Below each rear motor of our drone a small spinning-disc sprayer hangs on a hollow stalk, which also hides its hose and cable. The stalk is two mirrored halves; design one of them. There are two stalks a machine, so 600 of this half a year.

Origin on the arm's axis under the motor: x outward, y up, halves meeting at z 0. The motor's clamp has a 16 mm thick lug reaching down to y -31, with 3.4 mm cross holes at x ±14.2, y -26. Hose (6 mm) and cable (3 mm) come out of the lug's underside at x 0. The sprayer weighs 116 g. Its neck is 28 mm round with two flats 26.4 mm apart, facing ±z, runs from y -196 to -183 and is centred at x 43; below it is the sprayer's 32 mm body, above it a 30 mm flange, 1.5 mm thick. Hose and cable enter its top at x 40 and 32.

Loads are a 2 g landing, brushes with the crop, vibration and chemicals. Any tooling must simply open and shut.

Splitting the stalk lengthwise solves the tooling: hose ports, neck bore and lug pocket all lie across the joint, so each half is an open tray that leaves a plain mould. It also lets hose and cable be laid in before closing. The halves are 10 mm deep, more at the collar, with 2 mm walls, in glass-filled nylon for stiffness and chemicals.

The head straddles the lug and shares its two cross holes, so M3 bolts carry the stalk straight from the metal. Below, the shell slants outward to a half collar, 35 mm across and 13 mm high, round the sprayer's neck. A pad inside bears on the neck's flat and stops the sprayer turning.

Three more bolt holes close the shell: one two thirds of the way down and one on each side of the collar. The first two have 7 mm bosses, so tightening doesn't crush the hollow section. Ports of 7 and 4 mm lead hose and cable to the sprayer. There is also a 4 mm hole with a raised ring near the head.

A 4 mm hole down through the foot's floor at x 18 drains the stalk. Without it the lowest opening would be the cable's port, about 22 mm above the floor inside, and some 4 ml of spray or wash water could stand there. The drain is centred on the joint like the ports, so that the mould stays plain, and lies 3 mm below the bolt's boss, so that water can run under it.

The model, in FreeCAD:

```python
"""Stalk shell A."""

from math import radians, tan

import FreeCAD as App
import Part
from FreeCAD import Vector

DRAFT = 1
CLEAR = {3: 3.4, 4: 4.5, 5: 5.5}     # clearance holes
LUG_W = 16
LUG_Z = -31
CLAMP_BOLT_Z = -26
STALK_BOLT_X = 14.2
STALK = [(-19, -22), (-19, -33), (-8, -44), (-9, -58), (8, -100), (14, -135), (12, -172), (9, -198), (27, -198),
         (27, -179), (49, -158), (9, -62), (8, -44), (19, -33), (19, -22)]
STALK_HALF, STALK_WALL = 10, 2
STALK_VENT, STALK_VENT_D, STALK_VENT_RING = (0, -52), 4, 10
STALK_DRAIN_X, STALK_DRAIN_D = 18, 4  # through the foot's floor
ATOMISER_X, ATOMISER_Z, ATOMISER_NECK_D, ATOMISER_FLATS, COLLAR_D, COLLAR_H = 43, -196, 28, 26.4, 35, 13
STALK_BOLTS = [(22, -140), (18, ATOMISER_Z + COLLAR_H / 2), (65, ATOMISER_Z + COLLAR_H / 2)]
X, Y, Z = Vector(1, 0, 0), Vector(0, 1, 0), Vector(0, 0, 1)


def outline(points, z=0, inset=0):
    """A closed counter-clockwise polygon at height z, drawn in by inset."""
    corners = [Vector(x, y, z) for x, y in points]
    following = [*corners[1:], corners[0]]
    normals = [Z.cross(b - a).normalize() for a, b in zip(corners, following)]
    corners = [p + (m + n) * (inset / (1 + m.dot(n))) for p, m, n in zip(corners, [normals[-1], *normals], normals)]
    return Part.makePolygon([*corners, corners[0]])


def rod(at, along, d, length, draft=0):
    """A round feature that starts at a point; with draft it narrows on its way."""
    if draft:
        return Part.makeCone(d / 2, d / 2 - length * tan(radians(draft)), length, Vector(*at), along)
    return Part.makeCylinder(d / 2, length, Vector(*at), along)


def cross_hole(at, along, d, reach=60):
    return rod(Vector(*at) - along * reach, along, d, 2 * reach)


def drafted_block(x, y, length, width, height, draft):
    """A block centred on (x, y) that stands on z = 0 and narrows upwards on all four sides."""
    a, b, inset = length / 2, width / 2, height * tan(radians(draft))
    block = Part.makeWedge(-a, 0, -b, inset - b, inset - a, a, height, b, b - inset, a - inset)
    block.rotate(Vector(0, 0, 0), X, 90)
    block.translate(Vector(x, y, 0))
    return block


def stalk_form(inset=0):
    return Part.makeLoft([outline(STALK, 0, inset), outline(STALK, STALK_HALF - inset, inset + 0.2)], True, True)


STALK_PORTS = [(ATOMISER_X - 3, 7), (ATOMISER_X - 11, 4)]  # hose and lead: x, diameter
STALK_HOLES = [(STALK_BOLT_X, CLAMP_BOLT_Z), (-STALK_BOLT_X, CLAMP_BOLT_Z), *STALK_BOLTS]


def stalk_openings():
    """What opens a shell along its split: the collar's bore, the room for the mount's lug, the ports, and the drain."""
    middle = ATOMISER_Z + COLLAR_H / 2
    bore = rod((ATOMISER_X, ATOMISER_Z - 2, 0), Y, ATOMISER_NECK_D, COLLAR_H + 4)
    bore = bore.common(drafted_block(ATOMISER_X, middle, COLLAR_D, COLLAR_H + 4, ATOMISER_NECK_D / 2 + 1, 5))
    # leaves a pad for the neck's flat
    bore = bore.cut(Part.makeBox(11, COLLAR_H - 2, 1.5,
                                 Vector(ATOMISER_X - 11 / 2, middle - (COLLAR_H - 2) / 2, ATOMISER_FLATS / 2)))
    top, bottom = -18, LUG_Z - 0.3
    openings = [drafted_block(0, (top + bottom) / 2, 2 * 21, top - bottom, LUG_W / 2, 3)]
    for x, d in STALK_PORTS:
        openings.append(rod((x, ATOMISER_Z + COLLAR_H, 0), Y, d, 23))
    openings.append(rod((STALK_DRAIN_X, ATOMISER_Z - STALK_WALL - 1, 0), Y, STALK_DRAIN_D, STALK_WALL + 2))
    return bore.multiFuse(openings)


def collar():
    """The upper half of the ring round the atomiser's neck."""
    profile = [(ATOMISER_FLATS / 2 - 0.2, ATOMISER_Z), (COLLAR_D / 2, ATOMISER_Z + 0.6),
               (COLLAR_D / 2, ATOMISER_Z + COLLAR_H - 0.6), (ATOMISER_FLATS / 2 - 0.2, ATOMISER_Z + COLLAR_H)]
    points = [Vector(ATOMISER_X + r, y, 0) for r, y in profile]
    face = Part.Face(Part.makePolygon([*points, points[0]]))
    return face.revolve(Vector(ATOMISER_X, 0, 0), Vector(0, -1, 0), 180)


def collar_ear():
    """A drafted slot, 13 x 9, round the collar's bolt."""
    height, r, straight = 4, 9 / 2, 13 - 9
    far = r - height * tan(radians(DRAFT))
    right = Vector(*STALK_BOLTS[-1], 0)
    left = right - X * straight
    points = [left - Y * r, left + Y * r, left + Y * far + Z * height, left - Y * far + Z * height]
    ear = Part.Face(Part.makePolygon([*points, points[0]])).extrude(X * straight)
    ends = []
    for centre, angle in [(left, 90), (right, -90)]:
        end = Part.makeCone(r, far, height, centre, Z, 180)
        end.rotate(centre, Z, angle)
        ends.append(end)
    return ear.multiFuse(ends).removeSplitter()


def make_stalk_shell_a():
    """Half of a stalk: its head straddles the mount's lug, its collar grips the atomiser."""
    part = stalk_form().fuse(collar()).removeSplitter()
    part = part.fuse(collar_ear()).removeSplitter()  # the ear of the collar
    part = part.cut(stalk_form(STALK_WALL))
    part = part.cut(stalk_openings()).removeSplitter()
    for x, y in STALK_BOLTS[:2]:
        part = part.fuse(rod((x, y, 0), Z, 7, STALK_HALF - 1, draft=-DRAFT))
    for x, y in STALK_HOLES:
        part = part.cut(cross_hole((x, y, 0), Z, CLEAR[3]))
    part = part.fuse(rod((*STALK_VENT, STALK_HALF), Z, STALK_VENT_RING, 0.6, draft=20))
    part = part.cut(cross_hole((*STALK_VENT, 0), Z, STALK_VENT_D))
    return part.removeSplitter()


result = make_stalk_shell_a()
Part.show(result)
```
